The drone's leg has two parallel struts, 18 mm tubes 104 mm apart. We need a cross-piece that ties them together and gives other units something to bolt to. Datum: midway between the struts, in the plane of their axes.

Each strut has a 3.4 mm cross hole, square to that plane, at the cross-piece's height. On the inboard side the tank offers two M4 threaded inserts, 22 mm either side of the middle, their faces 13 mm from the plane. On the outboard side, at other heights on the leg, a radar's flat foot is held on the same two centres, 2 mm from the plane. One design must serve both.

In a hard landing the tank pulls with about 110 N at each insert, along the struts. Pesticide and mud reach it. We build 50,000 a year.

Two rings and a web make the tie, moulded in one piece of glass-filled nylon. The rings are 23.5 mm outside and 22 mm long. Each is cored by two slides that meet in the middle, so the bore widens slightly from 18.1 mm toward both ends; adhesive fills the difference, and an M3 cross bolt pins the joint.

The web is 4 mm thick and 20 mm high. Its outboard face stays flat, 2 mm from the strut plane, because the radar's foot lies there. The stiffening therefore goes inboard, as two ribs along the upper and lower edges.

Two 11 mm bosses reach 13 mm inboard to meet the tank's inserts. Their 4.5 mm holes run right through, so an M4 screw can enter from outside for the tank or from inside for the radar. That lets one mould serve all five places.

The part in build123d (millimetres):

```python
"""Leg brace."""

import math
from build123d import *

SOCKET_DRAFT, GLUE_GAP = 0.55, 0.1  # bonded tube sockets
LEG_D = 18
STRUT_Y = 52
FITTING_D = 23.5
FITTING_BOLT_X = 12.5
BRACE_HOLE, BRACE_WEB, BRACE_BOSS = 22, 4, 13
M3_CLEAR = 3.4
M4_CLEAR = 4.5
X = Vector(1, 0, 0)
Z = Vector(0, 0, 1)
CUT = Mode.SUBTRACT


def outline(points):
    """A sketch through corners (u, v) or (u, v, radius)."""
    with BuildSketch() as sketch:
        Polygon(*[p[:2] for p in points], align=None)
        for u, v, radius in (p for p in points if len(p) > 2):
            fillet(sketch.vertices().sort_by_distance((u, v, 0))[0], radius)
    return sketch.face()


def mirrored(half):
    """The corners of an outline that is symmetric about its v axis."""
    return half + [(-p[0], *p[1:]) for p in reversed(half)]


def oblong(width, height, radius):
    return outline(mirrored([(width / 2, -height / 2, radius), (width / 2, height / 2, radius)]))


def turned(profile, at=(0, 0, 0), way=Z, mode=Mode.ADD):
    """A profile of (radius, height) corners, revolved about the axis through at."""
    return revolve(Plane(at, z_dir=way).location * Rot(90, 0, 0) * outline(profile), Axis(at, way), mode=mode)


def post(at, way, d, length, draft=0, mode=Mode.ADD):
    """A round boss or hole that narrows by its draft."""
    tip = d / 2 - length * math.tan(math.radians(draft))
    return turned([(0, 0), (d / 2, 0), (tip, length), (0, length)], at, way, mode)


def pad(sketch, frame, length, draft=0, edge=0, mode=Mode.ADD):
    """A sketch extruded along z of a frame, or of each in a pattern, with draft and its far edge rounded."""
    solid = extrude(sketch, length, dir=Z, mode=Mode.PRIVATE).solid()
    if draft:
        solid = solid.draft(solid.faces().sort_by(Axis.Z)[1:-1], Plane.XY, draft)
    if edge:
        solid = solid.fillet(edge, solid.edges().group_by(Axis.Z)[-1])
    add([place * solid for place in (frame if isinstance(frame, list) else [frame])], mode=mode)


def tube_seat(at, way, d, length, mode=Mode.ADD, draft=SOCKET_DRAFT):
    """The socket of a bonded tube, from its shoulder to its mouth, with a lead-in."""
    r = (d + GLUE_GAP) / 2
    mouth = r + length * math.tan(math.radians(draft))
    return turned([(0, 0), (r, 0), (mouth, length - 0.5), (mouth + 0.5, length), (0, length)], at, way, mode)


def bolt_bosses(y, z):
    for side in (1, -1):
        post((side * 8, y, z), X * side, 8.5, FITTING_BOLT_X - 8, 3)


def bolt_hole(y, z):
    """Cross bolts through tubes act as pins, and are tightened to 0.3 N m only."""
    post((-FITTING_BOLT_X - 1, y, z), X, M3_CLEAR, 2 * FITTING_BOLT_X + 2, mode=CUT)


BRACE_HALF = 11

with BuildPart() as brace:
    for side in (1, -1):
        pad(oblong(2 * BRACE_HALF - 2, 2 * STRUT_Y, 1), Rot(0, 90 * side, 0), BRACE_WEB / 2, 2)
        pad(oblong(2.4, 2 * STRUT_Y - 10, 0.5), Pos(-1, 0, side * 8.4) * Rot(0, -90, 0), 6, 1)
    for side in (1, -1):
        post((0, side * STRUT_Y, -BRACE_HALF), Z, FITTING_D, 2 * BRACE_HALF)
        bolt_bosses(side * STRUT_Y, 0)
        bolt_hole(side * STRUT_Y, 0)
        for up in (1, -1):
            tube_seat((0, side * STRUT_Y, 0), Z * up, LEG_D, BRACE_HALF, CUT)
        post((0, side * BRACE_HOLE, 0), -X, 11, BRACE_BOSS, 1)
        post((BRACE_WEB / 2, side * BRACE_HOLE, 0), -X, M4_CLEAR, BRACE_BOSS + BRACE_WEB, -0.6, CUT)

result = brace.part
```
